Rainwater runs down the upright floor of an outdoor power inlet, and behind that floor are live terminals. A round collar is screwed down on the floor until plastic meets plastic. Your part seals the joint between them.

The groove for it is in the collar's underside: radius 20.6 to 24.8 mm from the collar's axis, 2 mm deep, closed by the flat floor. The collar is held by three small tapping screws in plastic, so the seal must not need much force. It is laid in the groove by hand and must stay there while the collar is turned over and lowered. Nothing moves after that. 40,000 a year.

Three small screws can't squeeze solid rubber over a ring this wide, so the seal is soft closed-cell foam, which doesn't soak up water. It is 3 mm thick in a groove 2 mm deep. That squeezes it by a third, and the collar's hard seat stops it from being crushed further.

The ring runs from radius 20 to 24 mm. Its bore is 0.6 mm a side smaller than the groove's inner wall, to hug that wall when the collar is turned over. Only 0.1 mm a side would be too little: a die cuts soft foam only to about ±0.5 mm across, and a bore 0.2 mm too wide would no longer grip, so the ring could drop out. At 40 mm on a wall 41.2 mm across, the bore still grips when it is cut 0.5 mm too wide. Outside, the groove's 4.2 mm less the ring's 4 mm leaves 0.2 mm for the foam to spread. The ring is 4 mm wide and flat on both faces, so a steel-rule die cuts it from sheet in one stroke, and it can go in either way up.

The part in build123d (millimetres):

```python
"""Collar seal."""

from build123d import *

SEAL_IN = 20  # stretched over the groove's inner wall, of radius 20.6
SEAL_OUT = 24
SEAL_T = 3
UP = (Align.CENTER, Align.CENTER, Align.MIN)

with BuildPart() as p:
    Cylinder(SEAL_OUT, SEAL_T, align=UP)
    Hole(SEAL_IN)

result = p.part
```
